We need 40 a year of the forward cross member for an underwater vehicle's frame. y runs from the centre plane, port positive; z from the side plates' lower edge.

- Plates: inner faces y ±138; pockets 2 deep, 12.3 wide, z 111.6 to 246.4; M5 screws at z 122, 173, 238.
- Bar below, top at z 18: M5 at y ±25.
- Claw tube, 40 across, passes at z 62. Its mounts, ahead, take M5 screws from behind at y ±6, z 99.5 and y ±11, z 32.
- M5 screws from ahead: camera y ±55, z 141; brace y ±15 and ±96, z 120.
- Behind: float pegs 40.1 x 5.5 at y ±95, z 202; float pins, M5, y ±60, z 158; thruster, M4, y -68 and -96, z 100.
- Cable clip, M5: y 109, z 100.

Worst load: 100 N upward on the claw, 289 mm ahead. Fresh water.

The claw's knock governs: 100 N x 289 mm = 29 N m. Its mounts' screws are 67.5 mm apart in height, so the two in tension carry about 215 N each. Under an M5 head that is about 5 MPa, which HDPE bears; the brace helps the sheet against bending. Sheet of 12 mm can come about 0.4 mm over, too thick for the 12.3 mm pockets, so the last 3 mm at each side plate is milled to 12.2 mm at most. The part is routed, since 40 a year pay for no mould.

A leg 68 mm wide runs down to the bar. The claw's 40.3 mm hole leaves about 14 mm of leg on each side. Above it the sheet widens in steps, to y ±109 and then to ±140 in the pockets. The step leaves a corner under which a lead can pass, with the clip's thread in its edge.

The screws of the camera and the brace, and all in the edges, end in brass inserts in 6 mm seats. The others pass through clearance holes. The pegs push into 40 mm holes. Two windows of 48 x 34 let water through, and the middle is open at the top, between the floats.

The model, in FreeCAD:

```python
"""Front bulkhead. Carries the floats, the lateral thruster, the camera pod and the claw.

The model's x is the brief's y, its y is the brief's z, and its z runs forward from the rear face.
"""

import FreeCAD as App
import Part
from FreeCAD import Vector


def pair(u, v):
    return [(-u, v), (u, v)]


SIDES = (1, -1)  # port, starboard
CLEAR_M4 = 4.5
CLEAR_M5 = 5.5
FRAME_INSERT, INSERT_SEAT = (5, 6, 10), 12  # every M5 thread in HDPE and PP is a flush brass insert: thread, outside, length
HEIGHT = 250
SHEET = 12
INSIDE = 138  # centre plane to the inner face of a side plate
POCKET = 2
MEMBER_END = INSIDE + POCKET
ROW_EDGE = 12
FRONT_X = 327
TOP_ROW = HEIGHT - ROW_EDGE
FLOAT_Y = 95
FLOAT_Z = 202
FLOAT_HOLE = 40
FRONT_Z = (122, 173, TOP_ROW)
BULKHEAD_TOP = 244
BULKHEAD_R = 7
FRONT_WING = 114
MID_FLOAT_PINS = pair(60, 158)
FLOOR_Z = ROW_EDGE - SHEET / 2  # underside of the bar below
BOW_LEG_SCREWS = [(FRONT_X, s * 25) for s in SIDES]
MOUNT = 50
MOUNT_Z = (44, 72)
SWAY_AT = (FRONT_X - SHEET / 2 - MOUNT, -24, 100)
POD_AT = (382, 0, 141)
BRACKET_SCREWS = pair(55, POD_AT[2])
CLAW_Z = 62
CLAW_D = 40
ROOT_SCREWS = pair(11, -30)
BRACE_SCREWS = [*pair(15, 120), *pair(96, 120)]
RAIL_SCREWS = pair(6, CLAW_Z + 37.5)
NOTCH_CLIP_Z = 100


def drill(d, depth, point, normal):
    """A blind hole with its drill point, down from a point on a face."""
    bore = Part.makeCylinder(d / 2, depth + 1, point + normal, -normal)
    tip = Part.makeCone(d / 2, 0, 0.3 * d, point - normal * depth, -normal)
    return bore.fuse(tip)


def insert_seat(point, normal):
    return drill(FRAME_INSERT[1], INSERT_SEAT, point, normal)


def through_holes(r, places):
    return [Part.makeCylinder(r, SHEET + 2, Vector(x, y, -1)) for x, y in places]


def upright_edges(shape):
    return [e for e in shape.Edges if e.BoundBox.ZLength > SHEET / 2]


def mirrored(half):
    return [*half, *((-u, v) for u, v in reversed(half))]


def edge_holes(heights):
    """In both side edges of a bulkhead."""
    return [(Vector(s * MEMBER_END, z, SHEET / 2), Vector(s, 0, 0)) for s in SIDES for z in heights]


FRONT_EDGE = edge_holes(FRONT_Z)
FRONT_FOOT = [(Vector(y, FLOOR_Z + SHEET, SHEET / 2), Vector(0, -1, 0)) for _, y in BOW_LEG_SCREWS]
FLOAT_SEATS = pair(FLOAT_Y, FLOAT_Z)
SWAY_HOLES = [(SWAY_AT[1] - z, SWAY_AT[2]) for z in MOUNT_Z]
LEAD_NOTCH = (109, FRONT_WING)  # the pod's lead passes under this corner
FRONT_CLIP = (Vector(LEAD_NOTCH[0], NOTCH_CLIP_Z, SHEET / 2), Vector(1, 0, 0))

outline = [Vector(x, y, 0) for x, y in mirrored([
    (34, FLOOR_Z + SHEET), (34, 86), (LEAD_NOTCH[0], 86), LEAD_NOTCH, (MEMBER_END, FRONT_WING), (MEMBER_END, BULKHEAD_TOP),
    (92, BULKHEAD_TOP), (65, 220), (65, 176), (45, 152), (45, 131)])]  # open between the floats
bulkhead = Part.Face(Part.makePolygon(outline + outline[:1])).extrude(Vector(0, 0, SHEET))
corners = [e for e in upright_edges(bulkhead)
           if abs(e.CenterOfMass.x) < INSIDE and e.CenterOfMass.y > CLAW_Z]
bulkhead = bulkhead.makeFillet(BULKHEAD_R, corners)

cuts = []
for x, y in pair(99, 149):
    window = Part.makeBox(48, 34, SHEET + 2, Vector(x - 48 / 2, y - 34 / 2, -1))
    cuts.append(window.makeFillet(BULKHEAD_R, upright_edges(window)))
cuts += through_holes(CLAW_D / 2 + 0.15, [(0, CLAW_Z)])
cuts += through_holes(FLOAT_HOLE / 2, FLOAT_SEATS)
cuts += through_holes(CLEAR_M4 / 2, SWAY_HOLES)
cuts += through_holes(CLEAR_M5 / 2, [*RAIL_SCREWS, *MID_FLOAT_PINS, *((u, CLAW_Z + v) for u, v in ROOT_SCREWS)])
cuts += through_holes(FRAME_INSERT[1] / 2, [*BRACKET_SCREWS, *BRACE_SCREWS])
cuts += [insert_seat(point, normal) for point, normal in [*FRONT_EDGE, *FRONT_FOOT, FRONT_CLIP]]

result = bulkhead.cut(cuts)
Part.show(result)
```
